Each gripper has three of these sliding jaws, 6,000 a year, which carry the user's fingers 3 mm in and out without wipers in a dry machine. Measured from the sole under the inner end of the finger seat, the seat lies 12 mm up and takes M3 screws 3 and 11 mm out, a 2 mm cross key between them and finger cheeks over a 6 h9 width; the body's guide is a T-slot 12.27 mm wide and 4.97 mm high with a 6.01 mm neck, chamfered by 0.7 mm where the neck meets the T. A driving T-head, 5.8 mm wide and 2.5 mm thick on a 3 mm web, slopes inward at 35° to the gripper's axis, its outer face crossing the sole 4.1 mm out when shut; it pushes with 200 N and pulls with 180 N along its normal, while the finger carries 94 N at 20 mm above the seat.

The jaw rubs on two neighbours at once, so it is 420 stainless, milled from flat bar, tapped, hardened, and ground only where it slides in the body. The foot is 12 mm wide and 4.94 mm high, and the neck 5.98 mm wide; the foot's height and the neck's width have 0.03 mm of play in the guide. The foot runs up to 3 mm further inward than the finger seat, which lengthens the guide against the finger's tilt.

The hook is a sloping slot 6.2 mm wide behind a 3.4 mm mouth. Its 0.12 mm of play along the normal lets it stay as milled, because a wheel would hardly reach inside. The mouth flares at its upper end so that the web can find its way in. The lips are 2.2 mm thick near the sole and thin toward the top of the foot, which is the place to watch in a pull test. The inner M3 drilling keeps about 0.9 mm from the hook.

The part in FreeCAD (millimetres):

```python
"""Jaw. Origin under the inner end of the finger seat, on the sole; +x points outward."""

import math
import FreeCAD as App
import Part
from FreeCAD import Vector

COAT_ROOM = 0.03  # what hard anodising takes off the body's guide; TEE_H is the guide's height before it
JAW_W = 5.98  # 6 h9
GUIDE_PLAY = 0.03 + COAT_ROOM
TEE_H = 5
JAW_L = 14
JAW_H = 12
FOOT_W = 12
FOOT_H = TEE_H - GUIDE_PLAY
TOE_L = 3  # how far the foot runs on inward of the finger seat
TOE_LEAD = 0.6
JAW_EDGE = 0.2
JAW_CORNER = 0.3
JAW_FILLET = 0.5
FINGER_THREAD = 3
FINGER_DEPTH = 6
FINGER_HOLES = (3, 11)
KEY_W = 2
KEY_DEPTH = 2
HOOK_ANGLE = 35  # from the axis
HOOK_X = 4.2  # where the slot's floor meets the jaw's sole
HOOK_PLAY = 0.12  # slot and driving head are finish-milled before hardening; the air behind the drive's piston takes it up, and the give of the piston's rubber stop makes up the stroke
HOOK_SLOT_W = 6.2
HOOK_MOUTH_W = 3.4
MOUTH_LEAD = (0.5, 1.2)  # across and along, where the web enters
LIP_T = 2.2
HEAD_T = 2.5
PITCH = {2: 0.4, 3: 0.5, 4: 0.7, 5: 0.8}  # ISO coarse threads
MOUTH = 0.2  # chamfer of a tapped hole
DRILL_POINT = 140
SLOPE = math.radians(HOOK_ANGLE)
HOOK_FLOOR = HOOK_X * math.cos(SLOPE)
HOOK_ROOF = HOOK_FLOOR - HEAD_T - HOOK_PLAY
TOE_FACE = HOOK_ROOF - LIP_T
LIP_END = FOOT_H * math.cos(SLOPE) + TOE_L * math.sin(SLOPE)  # up the slope, from the jaw's origin
TOL = 0.001


def tap_drill(thread, depth):
    """Diameter and full-diameter depth of the drilling under a blind thread."""
    return thread - PITCH[thread], depth + 2 * PITCH[thread]


def point_length(d):
    return d / 2 / math.tan(math.radians(DRILL_POINT / 2))


def tapped_hole(thread, depth):
    """A blind tapped hole below z = 0, with its chamfer and a drill point."""
    core, drilled = tap_drill(thread, depth)
    tip = drilled + point_length(core)
    points = [(0, 0), (0, -tip), (core / 2, -drilled), (core / 2, -depth), (thread / 2, -depth),
              (thread / 2, -MOUTH), (thread / 2 + MOUTH, 0), (0, 0)]
    profile = Part.Face(Part.makePolygon([Vector(x, 0, z) for x, z in points]))
    return profile.revolve(Vector(0, 0, 0), Vector(0, 0, 1), 360)


def hook_plane(distance):
    """A face of the hook: x runs down the slope, the normal points outward and forward."""
    out = Vector(math.cos(SLOPE), 0, math.sin(SLOPE))
    return App.Placement(out * distance, App.Rotation(Vector(0, 1, 0), 90 - HOOK_ANGLE))


def hook_mouth_side():
    """One lip's edge as (up the slope, across), with its lead-in at the upper end."""
    across, along = MOUTH_LEAD
    return [(-TEE_H, HOOK_MOUTH_W / 2), (LIP_END - along, HOOK_MOUTH_W / 2), (LIP_END + along, HOOK_MOUTH_W / 2 + 2 * across)]


# T-foot and neck, with a fillet in each root
foot = Part.makeBox(JAW_L + TOE_L, FOOT_W, FOOT_H, Vector(-TOE_L, -FOOT_W / 2, 0))
foot = foot.makeChamfer(TOE_LEAD, [e for e in foot.Edges
                                   if e.CenterOfMass.x < -TOE_L + TOL and abs(e.CenterOfMass.y) > FOOT_W / 2 - TOL])
neck = Part.makeBox(JAW_L, JAW_W, JAW_H - FOOT_H, Vector(0, -JAW_W / 2, FOOT_H))
neck = neck.makeFillet(JAW_CORNER, [e for e in neck.Edges
                                    if e.CenterOfMass.x < TOL and abs(e.CenterOfMass.y) > JAW_W / 2 - TOL])
jaw = foot.fuse(neck).removeSplitter()
shoulder = [e for e in jaw.Edges if abs(e.CenterOfMass.z - FOOT_H) < TOL]
jaw = jaw.makeFillet(JAW_FILLET, [e for e in shoulder
                                  if -TOE_L / 2 < e.CenterOfMass.x < JAW_L - 1 and abs(e.CenterOfMass.y) < FOOT_W / 2 - 1])

# Finger seat: two pads with a cross groove between them; pads, outer end and foot have broken edges
jaw = jaw.cut(Part.makeBox(KEY_W, FOOT_W, KEY_DEPTH, Vector((JAW_L - KEY_W) / 2, -FOOT_W / 2, JAW_H - KEY_DEPTH)))
broken = []
for edge in jaw.Edges:
    center = edge.CenterOfMass
    flank = abs(center.y) > FOOT_W / 2 - 1 and center.x > 0
    if center.z > JAW_H - TOL or center.x > JAW_L - TOL or flank:
        broken.append(edge)
jaw = jaw.makeChamfer(JAW_EDGE, broken)
for x in FINGER_HOLES:
    jaw = jaw.cut(tapped_hole(FINGER_THREAD, FINGER_DEPTH).translated(Vector(x, 0, JAW_H)))

# Hook: bevelled toe, the flared mouth between the lips, and the room for the driving T-head
toe = Part.makeBox(2 * JAW_L, 2 * FOOT_W, TOE_L, Vector(-JAW_L, -FOOT_W, -TOE_L))
jaw = jaw.cut(toe.transformed(hook_plane(TOE_FACE).toMatrix()))

side = hook_mouth_side()
points = [Vector(-u, y, 0) for u, y in side] + [Vector(-u, -y, 0) for u, y in side[::-1]]
mouth = Part.Face(Part.makePolygon(points + points[:1])).extrude(Vector(0, 0, LIP_T))
jaw = jaw.cut(mouth.transformed(hook_plane(TOE_FACE).toMatrix()))

slot = Part.makeBox(2 * JAW_L, HOOK_SLOT_W, HOOK_FLOOR - HOOK_ROOF, Vector(-JAW_L, -HOOK_SLOT_W / 2, 0))
jaw = jaw.cut(slot.transformed(hook_plane(HOOK_ROOF).toMatrix()))

result = jaw.removeSplitter()
Part.show(result)
```
